This plate closes the top of a clear, dry-air cabinet and holds the upper edges of its two side panes. Datum: middle of the chamber, seen from above.

- Ends: it butts against two end frames whose inner faces are 344 mm apart.
- Frame skirts: these cover the first 42 mm at the front and 22 mm at the rear. They are 294 mm apart inside at their mouths. Leave 1 mm for sealant at each side.
- Between the skirts, 280 mm of plate lies open, centred 10 mm behind the datum. The cabinet is 300 mm wide there.
- Side panes: 2.5 mm thick and 300 mm long, also centred 10 mm back, outer faces 292 mm apart. Their top edges meet the plate's underside. They must be held upright, with 1 mm for sealant outside each.
- Load: own weight and wiping with water and detergent.
- The mould may have one slide at most.
- 2,000 a year.

The pane grooves and the stiffening come free if the plate is moulded, so it is injection-moulded ABS, 3 mm thick. ABS also cements to frames of the same plastic.

The plate is 292 x 344 mm, which leaves the 1 mm sealant gap at each skirt's mouth. Between the skirts it widens to 299 mm, over a length of 279 mm, so it fits between the frames with 0.5 mm at each end.

Four small ribs a side, 4 mm high, back each pane on its inner face. A lip 2.5 mm thick and 4 mm high stands 1 mm outside the pane and forms the sealant's channel.

A closed rim, 7.6 mm high and 280 x 316 mm outside, stiffens the large flat. It is as thick as the plate at its root, so a faint sink line may show on top; I accept that.

Everything stands on one face along the pull, so the mould needs no slide.

The model, in build123d:

```python
"""Top, drawn upside down: its outer face lies on z = 0 and +Z points down into the cabinet.

The origin is the middle of the chamber in plan, and +Y points to the rear.
"""

from build123d import *

WIDTH = 300
WALL, DRAFT = 3, 0.5                    # mouldings
FRAME_Y = 25
FRONT_D = 45
REAR_D = 25
MID_Y = 200                             # middle of the chamber
SPAN = 2 * (MID_Y - FRAME_Y) - FRONT_D - REAR_D     # between the frames
SPAN_Y = (FRONT_D - REAR_D) / 2
INSIDE_D = 2 * (MID_Y - FRAME_Y - WALL)
BOND = 1                                # the sealant's thickness, which also takes up the mouldings' scatter
PANE_T = 2.5
PANE_X = WIDTH / 2 - WALL - BOND
PLATE_W = 2 * PANE_X
RIM, RIM_H, LIP_T, LIP_L, TOP_LIP_H = (274, 310), 7.6, 2.5, SPAN - BOND, 4
LIP_X = PANE_X + BOND
LIPS = [(s * (LIP_X + LIP_T / 2), SPAN_Y) for s in (-1, 1)]
PANE_STOP, PANE_STOP_H, PANE_STOP_PITCH = (4.5, 2), 4, 90       # ribs that back the side panes


def grown(size, by):
    return size[0] + 2 * by, size[1] + 2 * by


class Drafted(BasePartObject):
    """A block that has its size at z0 and narrows toward z1, where ease rounds its edges."""

    def __init__(self, size, z0, z1, radius=0, angle=DRAFT, mode=Mode.ADD, ease=0):
        with BuildPart() as block:
            with BuildSketch(Plane.XY.offset(z0)):
                RectangleRounded(*size, radius) if radius else Rectangle(*size)
            extrude(amount=z1 - z0)
            draft(block.faces().sort_by(Axis.Z)[1:-1], Plane((0, 0, z0), z_dir=(0, 0, z1 - z0)), angle)
            if ease:
                fillet(block.faces().sort_by(Axis.Z)[-1 if z1 > z0 else 0].edges(), ease)
        super().__init__(block.part, mode=mode)


class Rim(BasePartObject):
    """A closed wall round an opening, thinning from its root at z0."""

    def __init__(self, opening, thickness, z0, z1, radius, angle=1):
        with BuildPart() as rim:
            Drafted(grown(opening, thickness), z0, z1, radius + thickness, angle)
            Drafted(opening, z0, z1, radius, -angle, Mode.SUBTRACT)
        super().__init__(rim.part)


class Slab(BasePartObject):
    """A plain block from z0 to z1."""

    def __init__(self, size, z0, z1, radius=0, mode=Mode.ADD):
        with BuildPart() as slab:
            with BuildSketch(Plane.XY.offset(z0)):
                RectangleRounded(*size, radius) if radius else Rectangle(*size)
            extrude(amount=z1 - z0)
        super().__init__(slab.part, mode=mode)


lip_h = TOP_LIP_H

with BuildPart() as plate:
    Slab((PLATE_W, INSIDE_D), 0, WALL)
    Rim(RIM, WALL, WALL, WALL + RIM_H, 6)
    with Locations((0, SPAN_Y)):
        Slab((2 * (LIP_X + LIP_T), LIP_L), 0, WALL)
        with GridLocations(2 * (PANE_X - PANE_T) - PANE_STOP[0], PANE_STOP_PITCH, 2, 4):
            Drafted(PANE_STOP, WALL, WALL + PANE_STOP_H)
    with Locations(LIPS):
        Drafted((LIP_T, LIP_L), WALL, WALL + lip_h)

result = plate.part
```
